Exhaust gas from the front cylinder of a 999 cc V-twin, running at 3600 rpm for days, has to reach a muffler that rides on the same power unit. With the centre of the port's face as datum, the port is 31 mm in bore and blows level; a flange with a 35 mm hole stands from 1 to 5.8 mm off that face and takes the pipe's first end, which must stay 2 mm behind the flange's sealing side. The muffler's shell, 155 mm across, has its 35.1 mm entry 249 mm out from the port, 35 mm up and 8 mm toward the engine's middle, and the pipe must pass it rising at 44 degrees and leaning 9 degrees toward that middle; 20,000 a year are needed, for damp outdoor air.

Two straights and one bend join port and muffler, so the pipe is a single length of welded 304 tube. It has no joint between its ends that could leak, and it resists hot gas and rust.

- **Tube:** 34.9 outside with a 1.5 wall. It fits both holes, and its bore of 31.9 is no narrower than the port's 31.
- **Bend:** 44 degrees at a radius of 60, placed where the port's line meets the line of the muffler's entry. One turn covers both the rise and the lean.
- **Mandrel:** at that radius the outer wall stretches by 17.45 / 60 = 29 %. Bent empty, the tube would flatten and choke the gas.
- **First end:** it starts 3 off the port's face, so a weld inside the flange stays below the sealing side.
- **Second end:** cut square, it reaches 38 past the shell's outside. That gives the weld at the shell a straight stretch of tube and lets the gas out well inside the chamber.

The model, in OpenSCAD:

```openscad
// Front exhaust pipe.

$fn = 192;

AXIS_Z = 245;
BANK_X = [113, 137];
BANK_ANGLE = 45;
PORT_X = -93;
PORT_Y = -16;
PORT_Z = 247;
MUFFLER_X = -285;
MUFFLER_Z = 497;
PIPE_D = 34.9;
PIPE_WALL = 1.5;
PIPE_BEND = 60;
PIPE_KNEE = -192;
PIPE_Y = (PORT_Z - PORT_Y) * sin(BANK_ANGLE);
PIPE_Z = AXIS_Z + (PORT_Z + PORT_Y) * cos(BANK_ANGLE);
SIDES = [-1, 1];
eps = 0.01;

bank = 0;

// From the port's flange to the muffler's end chamber, in the muffler's frame:
// the origin is the middle of the muffler's shell, z points up and the port blows
// toward -x. The centre of the port's face lies at [305, -186, -88.7].
y = SIDES[bank] * PIPE_Y;
knee = [PIPE_KNEE - MUFFLER_X, y, PIPE_Z - MUFFLER_Z];
aim = [0, y - SIDES[bank] * 20, 0];
heading = aim - knee;
inlet = BANK_X[bank] + PORT_X - 3 - MUFFLER_X - knee.x;
outlet = 90;
turn = acos(-heading.x / norm(heading));

// Two straights from the knee at the origin, joined by a bend of radius r.
// The inlet lies along +x and the outlet in the XY plane; both run on by extra.
module pipe(d, r, extra = 0) {
    tangent = r * tan(turn / 2);

    for (leg = [[0, inlet], [180 - turn, outlet]])
        rotate([0, 0, leg[0]])
            translate([tangent - eps, 0, 0])
                rotate([0, 90, 0])
                    cylinder(d = d, h = leg[1] - tangent + eps + extra);

    translate([tangent, r, 0])
        rotate([0, 0, -90 - turn])
            rotate_extrude(angle = turn)
                translate([r, 0])
                    circle(d = d);
}

translate(knee)
    rotate([atan2(heading.z, heading.y), 0, 0])
        difference() {
            pipe(PIPE_D, PIPE_BEND);
            pipe(PIPE_D - 2 * PIPE_WALL, PIPE_BEND, eps);
        }
```
